Base of a mechanical bathroom scale, 50,000 a year, for damp rooms. All in mm from the dial axis at floor level, y towards the toes. Four levers, 2.5 thick, rock on it in notches of 1 radius, about axes 38 up: at (±128, −25), running heelwards and 21° inwards, and (±104, −311), toewards and 17.5° inwards. One pivot can see 1,325 N. Corner feet with 8 stems hold it 4 up; a fifth, at (0, 50), hangs 1 clear. A 6 post tail at (0, −296) and a 4 rivet at (0, 22) fix the readout; tools need 6 holes at (0, 0) and (3, −246.5). Round the post, a 56 wheel, 5 thick, underside 11.5 up, must be thumbed at the heel and stop after ±0.75. Screws (shank 6, head 14, head top 6.5 up) at (±115, −84) and (±101, −258) catch after 1 of lift. Two 22 N springs hook in at (±108, −171).

A drawn pan of 1.2 mm DC01, powder coated, gives floor and pivots in one piece. Its rim stands 43 mm up and square to each lever. Slots 3.2 mm wide cut it down to 38.8 mm, so that the sheet's two edges sit in the notch radius and the lever turns about 38 mm. Even spread over the full 1.2 × 2.5 mm, 1,325 N is 440 MPa, so the rim will bed in; I accept that rather than add bearing blocks.

Two beads, 190 × 16 mm and 3.5 mm deep, stiffen the floor. Pockets of the same depth lift it over the stop screws, so their heads stay off the ground, and 10 mm holes leave the shanks free. A 1 mm pad raises the fifth foot. The heel wall has a window 44 × 6.5 mm: the 5 mm wheel meets its sill or lintel after 0.75 mm. Each spring hooks round a 3 mm bar left between two windows, through which it is fitted.

The part in CadQuery (millimetres):

```python
"""Base. z = 0 is its underside, 4 mm above the floor; the constants ending in _Z count from the floor."""

from math import dist, pi, radians, sqrt, tan

import cadquery as cq

SHELL = 1.2
THIN = 1
KNIFE_Z, POST_Y, PLATE_HALF = 38, -296, 24
LONG, LONG_ARM, LINK_ARM, LONG_SPLAY = 290, 29, 174, 21
SHORT, SHORT_SPLAY = 129, 17.5
SHORT_ARM = SHORT * LONG_ARM / LINK_ARM
LEVER_T = 2.5
ROOT_R = 1
STOP_INSET = 32
STOP_HOLE = 10
FOOT_H = 4
FOOT_HOLE = 8
FOOT_INSET = 16
FOOT_OUT = 3
RIM_Z = 43
BASE_R = 6
BASE_CORNER_R = 20
BASE_HEEL = -318
BASE_APEX = 105
BEAD_W, BEAD_L, BEAD_PITCH, BEAD_Y, POCKET_R, PAD_R, PAD_Y = 16, 190, 84, -165, 12.5, 15, 50
BEAD, PAD = (3.5, 38, 3), (1, 20, 3)  # depth, slope and radius; the pad holds the nose foot just off the floor
RIM_SLOT, RIM_SEAT_Z = LEVER_T + 0.7, KNIFE_Z + sqrt(ROOT_R**2 - SHELL**2 / 4)  # the levers' notches are greased
WHEEL_R = 28
WHEEL_Z = 11.5
WHEEL_RIM = 5
POST_TAIL = 6
ZERO_TRIM = 0.75  # the wheel's travel each way, 12 kg
HOOK_BAR = 3
MODULE = 0.5
TEETH = 14
PITCH_R = MODULE * TEETH / 2
RIVET_Y = 22
RIVET_HOLE = 4.2
RACK_BACK = 4.5  # behind zero, the rack's turned-down heel meets the zero wheel while its teeth are still in mesh
HEEL_Y = POST_Y + WHEEL_R + RACK_BACK + THIN
SPAN_X = 3
SPAN_HEAD_R = 5
SPAN_RIM_R = 1
SPAN_Y = SPAN_HEAD_R - SPAN_RIM_R
CRANK_Y = HEEL_Y + SPAN_RIM_R + pi * PITCH_R
TOOL_HOLE = 6
SIDES = (1, -1)


def place(at, x=0, y=0):
    """The plan position of a point in the frame of a lever or rail."""
    return (at * cq.Location((x, y, 0))).toTuple()[0][:2]


LONG_AT = [cq.Location((s * PLATE_HALF, POST_Y, 0), (0, 0, -90 - s * LONG_SPLAY)) * cq.Location((-LONG, 0, 0)) for s in SIDES]
LINKS = [place(at, LINK_ARM) for at in LONG_AT]
SHORT_AT = [cq.Location((x, y, 0), (0, 0, 90 + s * SHORT_SPLAY)) * cq.Location((-SHORT, 0, 0)) for s, (x, y) in zip(SIDES, LINKS)]
HANGER_AT = [place(at, LONG_ARM) for at in LONG_AT] + [place(at, SHORT_ARM) for at in SHORT_AT]
RAIL_L = dist(HANGER_AT[0], HANGER_AT[2])
RAIL_AT = [cq.Location(cq.Plane(origin=((ax + bx) / 2, (ay + by) / 2, 0), xDir=(ax - bx, ay - by, 0), normal=(0, 0, 1)))
           for (ax, ay), (bx, by) in zip(HANGER_AT[:2], HANGER_AT[2:])]
STOPS = [place(at, s * (RAIL_L / 2 - STOP_INSET)) for s in SIDES for at in RAIL_AT]
PIVOTS = [place(at) for at in LONG_AT + SHORT_AT]
FEET = [*[place(cq.Location((s * FOOT_OUT, 0, 0)) * at, FOOT_INSET) for s, at in zip(2 * SIDES, LONG_AT + SHORT_AT)], (0, PAD_Y)]


def mirrored(half):
    """A symmetric outline from its right half."""
    return half + [(-x, *rest) for x, *rest in half[::-1] if x]


HOOK_WINDOWS = [[(*place(at, s * y, x), r) for x, y, r in mirrored([(3, HOOK_BAR / 2, 1), (10, 22, 3)])]
                for at in RAIL_AT for s in SIDES]
SPAN_ACCESS = (SPAN_X, CRANK_Y + SPAN_Y, TOOL_HOLE)  # a key reaches the span screw from below, at half load
ANVIL_ACCESS = (0, 0, TOOL_HOLE)  # an anvil bears the spindle's tip while needle and cap are pressed on
CHANNEL_HOLES = [(0, POST_Y, POST_TAIL + 0.2), (0, RIVET_Y, RIVET_HOLE), SPAN_ACCESS, ANVIL_ACCESS]
BASE_HOLES = [*CHANNEL_HOLES, *[(x, y, FOOT_HOLE) for x, y in FEET]]
STOP_HOLES = [(x, y, STOP_HOLE) for x, y in STOPS]


def rounded(corners):
    """A wire from an outline."""
    wire = cq.Wire.makePolygon([cq.Vector(x, y, 0) for x, y, _ in corners], close=True)
    for x, y, r in corners:
        corner = cq.Workplane(obj=wire).vertices(cq.selectors.NearestToPointSelector((x, y, 0))).vals()
        wire = wire.fillet2D(r, corner)
    return wire


def base_form(inset=0):
    """A drawn pan as a full body, closed side down: its outside, or with inset = SHELL its inside.

    The rim stands square to each lever that rocks on it.
    """
    short, long = (at * cq.Location((-SHELL / 2, 0, 0)) for at in (SHORT_AT[0], LONG_AT[0]))
    x, y = place(short)
    rim = [(x + (BASE_HEEL - y) / tan(radians(SHORT_SPLAY)), BASE_HEEL, 60), (*place(short, y=-14), BASE_CORNER_R),
           (*place(long, y=16), BASE_CORNER_R), (*place(long, y=-60), 50), (0, BASE_APEX, 38)]
    outline = rounded(mirrored(rim))
    if inset:
        outline = outline.offset2D(-inset)[0]
    body = (
        cq.Workplane(obj=outline.translate(cq.Vector(0, 0, inset)))
        .toPending()
        .extrude(RIM_Z - FOOT_H - inset)
        .faces("<Z").edges().fillet(BASE_R - inset)
    )

    depth, slope, r = BEAD
    grow = inset * tan(radians(slope / 2))
    beads = (
        cq.Workplane(origin=(0, 0, inset))
        .pushPoints([(s * BEAD_PITCH / 2, BEAD_Y) for s in SIDES])
        .slot2D(BEAD_L + 2 * grow, BEAD_W + 2 * grow, 90)
        .pushPoints(STOPS)  # pockets for the stop screws' heads
        .circle(POCKET_R + grow)
        .extrude(depth, taper=90 - slope)
        .faces(">Z").edges().fillet(r + inset)
    )
    body = body.cut(beads)
    mouths = body.faces("<Z").val().innerWires()
    body = body.newObject(mouths).edges().fillet(r + SHELL - inset)

    depth, slope, r = PAD
    grow = inset * tan(radians(slope / 2))
    pad = (
        cq.Workplane(origin=(0, PAD_Y, inset))
        .circle(PAD_R + grow)
        .extrude(depth, taper=90 - slope)
        .faces(">Z").edges().fillet(r + inset)
    )
    return (
        body.cut(pad)
        .faces("<Z").edges(cq.selectors.NearestToPointSelector((0, PAD_Y, inset)))
        .fillet(r + SHELL - inset)
    )


rim_slots = (
    cq.Workplane(origin=(0, 0, RIM_SEAT_Z - FOOT_H))
    .pushPoints(PIVOTS)
    .rect(RIM_SLOT, 5 * SHELL)
    .extrude(RIM_Z)
)

# its sill and lintel are the wheel's stops
wheel_window = (
    cq.Workplane("XZ", origin=(0, BASE_HEEL, WHEEL_Z - FOOT_H + WHEEL_RIM / 2))
    .rect(2 * (WHEEL_R - 6), WHEEL_RIM + 2 * ZERO_TRIM)
    .extrude(2 * SHELL, both=True)
    .edges("|Y").fillet(1)
)

# each hold spring goes in through a window, and hooks on the bar between two
hook_windows = cq.Workplane().newObject([rounded(window) for window in HOOK_WINDOWS]).toPending().extrude(SHELL)

holes = cq.Workplane()
for x, y, d in BASE_HOLES + STOP_HOLES:
    holes = holes.moveTo(x, y).circle(d / 2)
holes = holes.extrude(RIM_Z, both=True)

result = (
    base_form()
    .cut(base_form(SHELL))
    .cut(rim_slots)
    .cut(wheel_window)
    .cut(hook_windows)
    .cut(holes)
)
```
